Please design the hollow journal on which a feeder's tilted disc turns. Lengths run along the disc's axis, upward from the top face of the upper bearing.

- **Bearings:** two 6016, 80 x 125 x 22 mm, at 0 to -22 and -70 to -92 mm. Their outer rings stand in a fixed tower, against shoulders on the sides that face each other.
- **Drive flange:** sits at +16 mm. Its 65.94 mm boss reaches down inside to -24 mm, and it has four holes for M5 on a 79 mm circle.
- **Link:** an upright shaft, 24 mm thick, turns inside. Its axis would cross the disc's at +8 mm, at an angle of 9 degrees, and it drives the flange directly.
- **Below:** a turning clevis starts at -106.7 mm.

The journal thus carries weight and tilting, but no drive torque. At worst 50 N of caps lie at the disc's edge, 453 mm out. It turns at 44 rpm, in a dry hall. 60 a year.

The link sets the bore. It leans by 9 degrees, so at the journal's lower end its flank is 29.3 mm from the axis. A bore of 66 mm leaves 3.7 mm there, and also takes the flange's boss.

That leaves a 7 mm wall under the bearings, which is plenty: 50 x 0.453 = 22.7 N m over bearing centres 70 mm apart is 324 N. The sleeve is turned from C45 tube in one chucking, then ground for both bearings.

The inner rings turn under a weight that always points down, so they would creep if loose. The seats are 80.02 mm for a press fit. Between them the sleeve is 1 mm smaller, which eases the upper bearing's way on.

A collar of 92 mm rests on the upper bearing and brings the top to +16 mm. Its 13 mm wall has room for the four M5 threads. A circlip under the lower bearing keeps the sleeve from lifting out. The end at -100 mm stays clear of the clevis.

The model, in build123d:

```python
"""Drive sleeve, upright on the disc's axis. Its z = 0 is where the link's axis would cross, 8 above the upper bearing's top face."""

import math
from build123d import *

BIG = (80, 125, 22)
BIG_JOURNAL = BIG[0] + 0.02
BIG_SHOULDER = 92
TOWER_TOP, TOWER_BEARING_LOW, FLANGE_LOW, SLEEVE_BORE, FLANGE_SCREW_AT = -8, -100, 8, 66, 39.5  # three levels, the bore and the radius of the screws' circle
Z = Vector(0, 0, 1)
LOW = (Align.CENTER, Align.CENTER, Align.MIN)
COARSE = {4: 0.7, 5: 0.8, 6: 1, 8: 1.25, 10: 1.5, 12: 1.75, 16: 2, 20: 2.5}


def sin(a):
    return math.sin(math.radians(a))


def cos(a):
    return math.cos(math.radians(a))


def tan(a):
    return math.tan(math.radians(a))


def polar(r, a, z=0):
    return Vector(r * cos(a), r * sin(a), z)


def circle_of(r, count, z=0, start=0):
    return [polar(r, start + 360 * k / count, z) for k in range(count)]


def on(at, way=Z):
    """A place at a point, with its z along way."""
    return Location(Plane(origin=Vector(at), z_dir=Vector(way)))


def rounded(points):
    """Start, middle and end of the arc at each corner (x, y) or (x, y, radius)."""
    corners = []
    for before, here, after in zip(points[-1:] + points[:-1], points, points[1:] + points[:1]):
        p, r = Vector(*here[:2]), here[2] if len(here) > 2 else 0
        a, b = (Vector(*before[:2]) - p).normalized(), (Vector(*after[:2]) - p).normalized()
        half = a.get_angle(b) / 2
        corners.append((p + a * (r / tan(half)), p + (a + b).normalized() * (r / sin(half) - r), p + b * (r / tan(half))) if r else (p, p, p))
    return corners


def outline(points):
    """A face from corners (x, y) or (x, y, radius)."""
    corners, edges = rounded(points), []
    for (start, middle, end), following in zip(corners, corners[1:] + corners[:1]):
        if start != end:
            edges.append(Edge.make_three_point_arc(start, middle, end))
        if (following[0] - end).length > 1e-6:
            edges.append(Edge.make_line(end, following[0]))
    face = Face(Wire(edges))
    return face if face.normal_at().Z > 0 else -face


def boss(points, d, way, length, mode=Mode.ADD):
    """Adds rounds that start at points and run along way."""
    with Locations(*[on(p, way) for p in points]):
        Cylinder(d / 2, length, align=LOW, mode=mode)


def drill(points, d, way, depth):
    boss(points, d, way, depth, Mode.SUBTRACT)


def tap(points, d, way, depth):
    """Blind threads, with the core drilled three pitches deeper."""
    drill(points, d, way, depth)
    drill(points, d - COARSE[d], way, depth + 3 * COARSE[d])


def lathe(points, place=Location(), mode=Mode.ADD):
    """Revolves corners (r, z) or (r, z, radius) about z."""
    revolve(place * Plane.XZ.location * outline(points), Axis.Z.located(place), mode=mode)


def barrel(d, low, high, edge=1):
    """The corners of a round length with both ends chamfered; of a bore, if edge is negative."""
    return [(d / 2 - edge, low), (d / 2, low + abs(edge)), (d / 2, high - abs(edge)), (d / 2 - edge, high)]


def relief(d, shoulder, way, depth=0.3):
    """The undercut of a seat that runs up (way 1) or down from its shoulder; in a bore, depth is negative."""
    return (d / 2, d / 2 - depth, *sorted((shoulder, shoulder + 2 * way)))


def turned(outside, bore=None, grooves=()):
    """Revolves an outside and a bore, both listed upward, and cuts grooves (radius, floor, from, to)."""
    lathe([*outside, *(bore or [(0, outside[0][1]), (0, outside[-1][1])])[::-1]])
    for r, floor, low, high in grooves:
        lathe([(r, low), (floor, low), (floor, high), (r, high)], mode=Mode.SUBTRACT)


def waist(d, low, high):
    """The corners of a length that is eased between two seats of a shaft."""
    return [(d / 2, low), (d / 2 - 0.5, low + 2), (d / 2 - 0.5, high - 2), (d / 2, high)]


TOWER_SHOULDERS = (TOWER_BEARING_LOW + BIG[2], TOWER_TOP - BIG[2])
SLEEVE_LOW, CIRCLIP_SEAT = TOWER_BEARING_LOW - 8, 76.5
SLEEVE_OUTSIDE = [*barrel(BIG_JOURNAL, SLEEVE_LOW, 0)[:2], *waist(BIG_JOURNAL, TOWER_SHOULDERS[0] + 2, TOWER_SHOULDERS[1] - 2),
                  (BIG_JOURNAL / 2, TOWER_TOP), *barrel(BIG_SHOULDER, TOWER_TOP, FLANGE_LOW, 0.5)]
SLEEVE_INSIDE = barrel(SLEEVE_BORE, SLEEVE_LOW, FLANGE_LOW, -0.5)
SLEEVE_GROOVES = [(BIG_JOURNAL / 2, CIRCLIP_SEAT / 2, TOWER_BEARING_LOW - 2.65, TOWER_BEARING_LOW), relief(BIG_JOURNAL, TOWER_TOP, -1)]  # the first for a DIN 471 circlip of 80
SLEEVE_TAPS = (circle_of(FLANGE_SCREW_AT, 4, FLANGE_LOW, 45), 5, -Z, 10)

with BuildPart() as sleeve:
    turned(SLEEVE_OUTSIDE, SLEEVE_INSIDE, SLEEVE_GROOVES)
    tap(*SLEEVE_TAPS)

result = sleeve.part
```
